The pedestal of an outdoor pan-tilt positioner has an opening in its left side. We need its cover, which also carries the outside sockets and the power board. Datum: middle of the opening, seen from outside, x right, y up.

The flat seat is 140 wide and 222 high. The opening is 108 × 196 with 12 mm corners. Blind M4 threads lie at x ±64, y ±34 and ±102.

Low on the cover go one socket with an M20 thread and two with M16, clamped by nuts. The board, 124 × 76, stands upright on four M3 standoffs, 15 long. Their 62 × 112 pattern is centred on x 12, y 22. A converter on the board sheds about 18 W through its 37 × 58 base at x 12, y 44, and the cover has to take that heat.

IP66, -40 to +70 °C, 60 a year, no money for dies.

The cover has to seal, hold sockets and cool a converter, so I mill it from 6061 plate. It conducts well and needs no tooling for 60 a year.

It is 140 × 220 × 12 mm. A 104 × 192 pocket, 9 deep, leaves a stiff frame round a 3 mm skin. The skin suits the socket nuts, and the converter presses on it through a thermal pad: a 13 mm brick under 15 mm standoffs leaves a 2 mm gap.

Between the opening's edge at x 54 and the screw holes' edge at 61.75 there is room for one 3.3 mm O-ring groove, centred at 57. It is 2 deep for 2.5 mm cord. The M4 screws thus stay outside the seal. Their heads sit in open notches on 5 mm ears, 3 mm below the face.

The sockets stand in a row at y -81, 36 apart, which leaves 14 to 16 mm between their flanges for fingers. The standoffs' screws pass through the skin, so they need sealing heads.

CAD program (FreeCAD, mm):

```python
"""Connector cover."""

import math
import FreeCAD as App
import Part
from FreeCAD import Vector

CLEARANCE = {3: 3.4, 4: 4.5, 5: 5.5, 6: 6.6, 8: 9, 10: 11}  # ISO 273, medium
GROOVE_W = 3.3
GROOVE_H = 2
BOX_W = 140
COVER_H, COVER_T, COVER_SKIN, COVER_EAR, COVER_NOTCH = 220, 12, 3, 5, 12
COVER_SCREWS = [(x, y) for x in (-64, 64) for y in (-102, -34, 34, 102)]
COVER_POCKET, COVER_SEAL = (104, 192, 10), (114, 202, 15)  # width, height, corner
SOCKET_HOLE, SOCKET_Y, SOCKET_PITCH = 16.2, -81, 36  # M12 sockets, IEC 61076-2
SUPPLY_HOLE = 20.2
BOARD_HOLES = (112, 62)
COVER_BOARD_X, COVER_BOARD_Y = 12, 22  # off the middle of the hatch, which leaves room for the plugs along one edge


def corners_of(width, height, x=0, y=0):
    return [(x + i * width / 2, y + j * height / 2) for i, j in ((-1, -1), (1, -1), (1, 1), (-1, 1))]


def above(z, points):
    return [Vector(x, y, z) for x, y in points]


def rounded_box(width, height, corner, thickness):
    """A plate on z = 0, centred on the origin, with rounded upright edges."""
    box = Part.makeBox(width, height, thickness, Vector(-width / 2, -height / 2, 0))
    upright = [e for e in box.Edges if abs(e.CenterOfMass.z - thickness / 2) < 1e-6]
    return box.makeFillet(corner, upright)


def notch(x, y):
    """A round-ended slot about a screw, open to the side of the cover."""
    r = COVER_NOTCH / 2
    outer = x + math.copysign(COVER_NOTCH, x)
    start, end = Vector(x, y + r, COVER_EAR), Vector(x, y - r, COVER_EAR)
    arc = Part.Arc(start, Vector(x - math.copysign(r, x), y, COVER_EAR), end).toShape()
    sides = Part.makePolygon([end, Vector(outer, y - r, COVER_EAR), Vector(outer, y + r, COVER_EAR), start])
    return Part.Face(Part.Wire([arc] + sides.Edges)).extrude(Vector(0, 0, COVER_T))


def drill(diameter, places, depth):
    """Cutters for through holes. Each place is a mouth, on top of the metal."""
    return [Part.makeCylinder(diameter / 2, depth + 1.5, place - Vector(0, 0, depth + 0.5)) for place in places]


def seal_track(width, height, corner):
    outer = rounded_box(width + GROOVE_W, height + GROOVE_W, corner + GROOVE_W / 2, GROOVE_H)
    inner = rounded_box(width - GROOVE_W, height - GROOVE_W, corner - GROOVE_W / 2, GROOVE_H)
    return outer.cut(inner)


COVER_BOARD = corners_of(*BOARD_HOLES[::-1], COVER_BOARD_X, COVER_BOARD_Y)
COVER_SOCKETS = [(k * SOCKET_PITCH, SOCKET_Y) for k in (1, 0, -1)]  # supply, Ethernet, six cores
CONNECTOR_COVER_HOLES = dict(
    ears=(CLEARANCE[4], above(COVER_EAR, COVER_SCREWS), COVER_EAR),
    board=(CLEARANCE[3], above(COVER_T, COVER_BOARD), COVER_SKIN),
    supply=(SUPPLY_HOLE, above(COVER_T, COVER_SOCKETS[:1]), COVER_SKIN),
    sockets=(SOCKET_HOLE, above(COVER_T, COVER_SOCKETS[1:]), COVER_SKIN))
COVER_R = 4

cover = rounded_box(BOX_W, COVER_H, COVER_R, COVER_T)
cover = cover.makeChamfer(1, [e for e in cover.Edges if abs(e.CenterOfMass.z - COVER_T) < 1e-6])
cover = cover.cut([notch(x, y) for x, y in COVER_SCREWS])  # notches for the screw heads
cover = cover.cut(rounded_box(*COVER_POCKET, COVER_T - COVER_SKIN))
cover = cover.cut(seal_track(*COVER_SEAL))
for holes in CONNECTOR_COVER_HOLES.values():
    cover = cover.cut(drill(*holes))

result = cover.removeSplitter()
Part.show(result)
```
